A robot car's wheel is pushed on its motor's shaft by hand, and pulled off again for repairs. The hub joins the two. Distances run outward from the gearbox's face.

- Shaft: 3 mm, 2.5 over its flat. The flat starts at 1.9; the shaft ends at 10.
- A bush 4 across stands out to 0.7 and must not rub.
- Inner wheel disc: from 3 to 6, with a 7.3 hole.
- Middle disc: from 6 to 9. Its opening is a diamond: a waist arc of 7.95 radius, and end arcs of 3.95 radius centred 12.7 either side.
- Two M3 screws run through those end centres.
- Outer disc: spoked, from 9 to 12, with a 3.2 hole at its middle for the shaft's end.
- The wheel must always stop at this same distance.
- Torque: 0.05 N m when stalled.
- No looseness on the shaft, even if the bore varies a little. 6,000 a year.

A bore that grips, yet lets go by hand, needs a tough plastic that yields a little. At 6,000 a year that means moulded PA6.

The flange is a 3 mm diamond that fills the middle disc's opening with 0.15 of play and drives it by shape. A 7 mm boss, 5 long, passes the inner disc and ends 0.3 short of the bush.

The bore is D-shaped with 0.05 of play. Two small crush ribs, 2.5 long, face the flat and press the shaft on to it. Being short, they take up the play without making the wheel hard to pull off. Flat and bore meet over 7.1 mm, so stall torque presses on the flat's edge with about 17 MPa, which PA6 bears.

The boss is counterbored 0.9 for the shaft's round part. That shoulder stops on the end of the flat and sets the wheel's place. A flat, 0.5 deep, on the waist keeps the gate's mark off the disc.

The part in build123d (millimetres):

```python
"""Hub. z = 0 is the flange's inner face, 6 out from the gearbox's face; z points outward, and x runs through the two screws.
The flat drives, and its shoulder keeps the wheel 1 mm off the side plate of the car's body.
Two crush ribs face the flat and press the shaft on to it, even if the bore comes out 0.1 wide."""

from math import acos, cos, degrees, radians, sin
from build123d import *

SHEET = 3                       # acrylic of body and wheels
GAP = 60                        # between the side plates
OUTER = GAP / 2 + SHEET
M3_HOLE = 3.2
DRAFT = 1
WHEEL_X = OUTER + 1             # inner face
WHEEL_SCREW_R = 12.7
HUB_WAIST_R, HUB_END_R = 7.8, 3.8
HUB_BOSS_D, HUB_BOSS_L = 7, 5   # it ends 0.3 clear of the gearbox's bush
HUB_GATE_Y = HUB_WAIST_R - 0.5  # a flat behind a spoke keeps the gate's vestige off the middle disc
HUB_PLAY, HUB_RIB_L = 0.05, 2.5     # the bore slides on the shaft; its short ribs hold with about 35 N
CRUSH_RIB_D, CRUSH = 0.5, 0.1       # a crush rib, and how far it is flattened
MOTOR_X = 31
SHAFT_D = 3
SHAFT_FLAT = 2.5
SHAFT_ROUND = 1.9               # from the gearbox's face to the end of the flat
HUB_SHOULDER = WHEEL_X + SHEET - MOTOR_X - SHAFT_ROUND      # from the hub's flange; it stops on the end of the flat


def both(x, y):
    return [(x, y), (-x, y)]


def toward(point, length, angle):
    return point[0] + length * cos(radians(angle)), point[1] + length * sin(radians(angle))


UP = (Align.CENTER, Align.CENTER, Align.MIN)
DOWN = (Align.CENTER, Align.CENTER, Align.MAX)


def diamond(grow=0):
    """The hub's outline."""
    waist, end = HUB_WAIST_R + grow, HUB_END_R + grow
    angle = degrees(acos((waist - end) / WHEEL_SCREW_R))
    a, b = toward((0, 0), waist, angle), toward((WHEEL_SCREW_R, 0), end, angle)
    with BuildSketch() as outline:
        with BuildLine():
            for s in (1, -1):
                ThreePointArc((a[0], s * a[1]), (0, s * waist), (-a[0], s * a[1]))
                ThreePointArc((s * b[0], b[1]), (s * (WHEEL_SCREW_R + end), 0), (s * b[0], -b[1]))
                for t in (1, -1):
                    Line((s * a[0], t * a[1]), (s * b[0], t * b[1]))
        make_face()
    return outline.sketch


def d_section(play=0):
    """The motor shaft's section, flat toward +y."""
    with BuildSketch() as section:
        Circle((SHAFT_D + play) / 2)
        with Locations((0, SHAFT_FLAT - SHAFT_D / 2)):
            Rectangle(SHAFT_D, SHAFT_D, align=(Align.CENTER, Align.MIN), mode=Mode.SUBTRACT)
    return section.sketch


outline, bore, back = diamond(), d_section(HUB_PLAY), CRUSH_RIB_D / 2 - CRUSH
with BuildPart() as hub:
    extrude(outline, amount=SHEET, dir=(0, 0, 1))
    split(bisect_by=Plane.ZX.offset(HUB_GATE_Y), keep=Keep.BOTTOM)
    with BuildSketch():
        Circle(HUB_BOSS_D / 2)
    extrude(amount=-HUB_BOSS_L, taper=DRAFT)
    extrude(bore, amount=SHEET + HUB_BOSS_L, both=True, mode=Mode.SUBTRACT)
    with Locations((0, 0, -HUB_BOSS_L)):
        Cone(SHAFT_D / 2 + 0.3, SHAFT_D / 2 - 0.7, 1, align=UP, mode=Mode.SUBTRACT)
        Cylinder((SHAFT_D + HUB_PLAY) / 2, HUB_BOSS_L - HUB_SHOULDER, align=UP, mode=Mode.SUBTRACT)
    with Locations((0, 0, SHEET - HUB_RIB_L)):
        with Locations(*both(*toward((0, 0), SHAFT_D / 2 + back, -40))):
            Cylinder(CRUSH_RIB_D / 2, HUB_RIB_L, align=UP)
            Cone(CRUSH, CRUSH_RIB_D / 2, CRUSH_RIB_D, align=DOWN)
    with Locations(*both(WHEEL_SCREW_R, 0)):
        Hole(M3_HOLE / 2)

result = hub.part
```
